Electrics sit close behind a robot's right drive wheel, and the wheel throws dust. Please design the guard between them.

Origin on the floor below the wheel's axle, at the robot's middle: x forward, y left, z up. The wheel is 200 mm in diameter, with its axle at z = 100, and runs from y = -260 to -310. It can rise 7.4 mm and move 1.1 mm forward as it does. A swinging steel arm leads forward from it at y = -241 to -256.

The base plate's top is at z = 32, open for the wheel to x = ±92. The chassis wall's outer face is at y = -226, with a weld along its foot. A window in this wall, for the wheel's motor and its leads, runs from x = 56 back to x = -162; its rear part, from x = -56 back, spans z = 108 to 174. The outer cover begins at y = -327, and slants inward at 45° below z = 34. Behind the wheel, a resistor unit starts at x = -137, and a circuit board lies above z = 180 from x = -81 back. These parts carry 48 V, so the guard must not feed a fire. 500 a year.

A hood of 2 mm flame-retardant ABS does this: it insulates, weighs little, and needs only a router and a bending form for hot sheet. A laser would draw poisonous fumes from it. Flat faces suit straight bends, so the hood has two uprights, two 45° slopes and a flat top in place of an arch.

Uprights and slopes lie 110 mm from the axle and the top 115 mm, since the wheel rises into it. At full rise, the front slope still clears the tyre by 4 mm.

The rear half reaches to y = -227, 1 mm from the wall, but can't shut the electrics off alone: the wall's window runs on for 50 mm behind it, and dust can pass round the guard's edge through there. The wall's designer is therefore asked to cover that part of the window: 2 mm flame-retardant rubber sheet, stuck on the wall's outer face with a lap of 6 mm, and slit for the motor's leads. It spans z = 102 to 180, and runs from x = -168 forward to the guard, where it is cut to follow the upright and the slope. Without this cover the robot should not go into service. A small notch at its foot clears the wall's weld. The front half stops at y = -262, so the arm passes with 6 mm to spare. The outer edge at y = -322 stays 5 mm inside the cover, and 2 mm at the feet, where the cover slants inward.

Two 22 mm feet lie on the base plate, each with two holes for M4 screws. The rear foot ends 5 mm short of the resistor unit.

The model, in FreeCAD:

```python
"""Right mudguard."""

import math
import FreeCAD as App
import Part
from FreeCAD import Vector


def polar(radius, angle, centre=(0, 0)):
    return centre[0] + radius * math.cos(math.radians(angle)), centre[1] + radius * math.sin(math.radians(angle))


def bearing(a, b):
    """The direction from point a to point b, in degrees."""
    return math.degrees(math.atan2(b[1] - a[1], b[0] - a[0]))


CLEAR = {3: 3.4, 4: 4.5, 5: 5.5, 6: 6.6, 8: 9, 10: 11}  # ISO 273, medium
LENGTH = 920
NOSE = LENGTH / 2
RIM_Z = 276
SEAM = 1
BASE_Z = 26
BASE_T = 6
FLOOR = BASE_Z + BASE_T
SHEET_T = 4  # the chassis wall's thickness
WALL_IN = 222
WALL_OUT = WALL_IN + SHEET_T
WHEEL_D = 200
AXLE_Z = WHEEL_D / 2
GUARD_R, GUARD_T, GUARD_FOOT, GUARD_IN, GUARD_OUT = 110, 2, 22, 262, 322  # mudguard: from the axle to its flats, and its front half's edges
GUARD_TOP = AXLE_Z + GUARD_R + 5  # the wheel rises into it
GUARD_SCREWS = [(end * (GUARD_R + 13), y) for end in (1, -1) for y in (280, 304)]


def rounded_polygon(points):
    """A face through (x, y) or (x, y, corner radius)."""
    corners = [Vector(p[0], p[1], 0) for p in points]
    arcs, ends = [], []
    for i, p in enumerate(points):
        corner = corners[i]
        r = p[2] if len(p) > 2 else 0
        if not r:
            arcs.append(None)
            ends.append((corner, corner))
            continue
        back = (corners[i - 1] - corner).normalize()
        ahead = (corners[(i + 1) % len(corners)] - corner).normalize()
        half_angle = back.getAngle(ahead) / 2
        inward = (back + ahead).normalize()
        start = corner + back * (r / math.tan(half_angle))
        end = corner + ahead * (r / math.tan(half_angle))
        middle = corner + inward * (r / math.sin(half_angle) - r)
        arcs.append(Part.Arc(start, middle, end).toShape())
        ends.append((start, end))
    edges = []
    for i, arc in enumerate(arcs):
        if arc:
            edges.append(arc)
        edges.append(Part.LineSegment(ends[i][1], ends[(i + 1) % len(ends)][0]).toShape())
    return Part.Face(Part.Wire(edges))


def bent_section(points, t):
    """The section of sheet that lies left of the line through points, bent with an inside radius of one thickness."""
    ways = [bearing(a, b) for a, b in zip(points, points[1:])]
    near, far = [], []
    for p, before, after in zip(points, ways[:1] + ways, ways + ways[-1:]):
        turn = (after - before + 180) % 360 - 180
        radii = (0, 0) if turn == 0 else (2 * t, t) if turn > 0 else (t, 2 * t)
        near.append((*p, radii[0]))
        far.append((*polar(t / math.cos(math.radians(turn / 2)), before + turn / 2 + 90, p), radii[1]))
    return rounded_polygon(near + far[::-1])


def window(x0, y0, x1, y1, r):
    return rounded_polygon([(x0, y0, r), (x1, y0, r), (x1, y1, r), (x0, y1, r)])


def make_left_mudguard():
    """A hood over the drive wheel, drawn where it lies. Its rear half reaches to 1 mm from the wall, between the wheel's well and the electrics behind it."""
    shoulder = AXLE_Z + GUARD_R * math.tan(math.radians(22.5))
    flat = GUARD_R - (GUARD_TOP - shoulder)
    half = [(GUARD_R + GUARD_FOOT, FLOOR), (GUARD_R, FLOOR), (GUARD_R, shoulder), (flat, GUARD_TOP)]

    section = bent_section([(-x, z) for x, z in half] + half[::-1], GUARD_T)
    section.Placement = App.Placement(Vector(0, GUARD_OUT, 0), App.Rotation(Vector(1, 0, 0), 90))
    guard = section.extrude(Vector(0, -(GUARD_OUT - WALL_OUT - SEAM), 0))

    # the swinging arm passes here
    arm = window(flat - 10, 0, NOSE, GUARD_IN, 6).extrude(Vector(0, 0, RIM_Z))
    guard = guard.cut(arm)

    # and the wall's weld here
    weld = window(0, 0, WALL_OUT + 6, FLOOR + 8, 2)
    weld.Placement = App.Placement(Vector(0, 0, 0), App.Rotation(Vector(1, 1, 1), 120))
    guard = guard.cut(weld.extrude(Vector(-NOSE, 0, 0)))

    for x, y in GUARD_SCREWS:
        guard = guard.cut(Part.makeCylinder(CLEAR[4] / 2, RIM_Z, Vector(x, y, 0)))
    return guard


result = make_left_mudguard().mirror(Vector(0, 0, 0), Vector(0, 1, 0))
Part.show(result)
```
